- Clamps the outer ring of the bearing that carries a welding robot's tool flange, and holds the seal below it.
- Datum: the wrist body's milled underside, on the flange's axis; distances run downward.
- Body: 118 mm outside, 90 mm bore, eight M4 threads 10 mm deep on a 100 mm circle. A 6 mm wide slot in its underside takes the gauge pin that sets the flange's zero. It runs in from the rim to 55 mm from the axis and must stay uncovered.
- Bearing: crossed roller, 60 × 90 × 13 mm, its lower face 4 mm above the datum. The inner ring turns and is 70 mm across.
- Seal: bought lip seal, 70 × 82 × 6 mm, running on the tool flange's 70 mm collar, which ends at 8 mm.
- Load: 180 N at the tool face, 14 mm below the datum, in any direction.
- Faces the arc: spatter and heat. Nothing may stand below 8 mm.
- Yearly need: 300.

The ring must grip the bearing and not the casting. Its nose is therefore 4.2 mm long where the bearing lies 4.0 mm deep. The flange stays 0.2 mm off the body, and all the screw force goes into the outer ring. Sealant fills that gap.

The nose is 89.85 mm outside and 78 inside, so it bears on the outer ring only and clears the turning one by 4 mm all round.

From below, an 82 mm recess, 6 mm deep, takes the seal, which ends level with the collar. The outside is 109 mm, which stops 0.5 mm short of the zero slot.

Eight M4 heads lie in counterbores 4.2 mm deep, so nothing stands out toward the arc. That leaves 3.6 mm of aluminium under each head.

It is turned from 6061, since every working face is round, and counterbored on the mill. Tumbling takes off the edges before painting.

CAD program (CadQuery, mm):

```python
"""Bearing retainer. The origin is on the flange's axis, 117 mm above the brief's datum, and z points up: the datum is z = -117."""

import cadquery as cq

LEAD_IN = 0.5
SEALED_PLAY = 0.15
NIP = 0.2
CLEARANCE = {3: 3.4, 4: 4.5, 5: 5.5, 6: 6.6, 8: 9, 10: 11, 16: 18}

BEARINGS = {"6813": (65, 85, 10), "6901": (12, 24, 6), "62200": (10, 30, 14), "6000": (10, 26, 8), "6201": (12, 32, 10), "RB6013": (60, 90, 13)}  # bore, outside, width
J6_BOTTOM = -117
J6_BEARING_TOP = -100
RETAINER_SCREWS = (100, 8, 22.5)  # pitch circle, count, first angle

C = LEAD_IN
RETAINER_D, RETAINER_T, FLANGE_SEAL = 109, 8, (70, 82, 6)
J6_BEARING_UNDER = J6_BEARING_TOP - BEARINGS["RB6013"][2]
RETAINER_UNDER = J6_BOTTOM - RETAINER_T
SPIGOT_D = BEARINGS["RB6013"][1] - SEALED_PLAY
RETAINER = [
    (FLANGE_SEAL[1] / 2, RETAINER_UNDER),
    (RETAINER_D / 2, RETAINER_UNDER),
    (RETAINER_D / 2, J6_BOTTOM - NIP),
    (SPIGOT_D / 2, J6_BOTTOM - NIP),
    (SPIGOT_D / 2, J6_BEARING_UNDER),
    (78 / 2, J6_BEARING_UNDER),
    (78 / 2, RETAINER_UNDER + FLANGE_SEAL[2]),
    (FLANGE_SEAL[1] / 2, RETAINER_UNDER + FLANGE_SEAL[2]),
]

retainer = cq.Workplane("XZ").polyline(RETAINER).close().revolve(360, (0, 0, 0), (0, 1, 0))
retainer = retainer.faces("<Z").edges("%CIRCLE").chamfer(C)
retainer = retainer.faces(">Z").edges("%CIRCLE").edges(cq.selectors.RadiusNthSelector(-1)).chamfer(C)

# screws, counterbored from the underside
screw_circle, screw_count, first_angle = RETAINER_SCREWS
result = (
    retainer.faces("<Z")
    .workplane(origin=(0, 0, RETAINER_UNDER))
    .polarArray(screw_circle / 2, first_angle, 360, screw_count)
    .cboreHole(CLEARANCE[4], 7.4, 4.2, RETAINER_T)
)
```
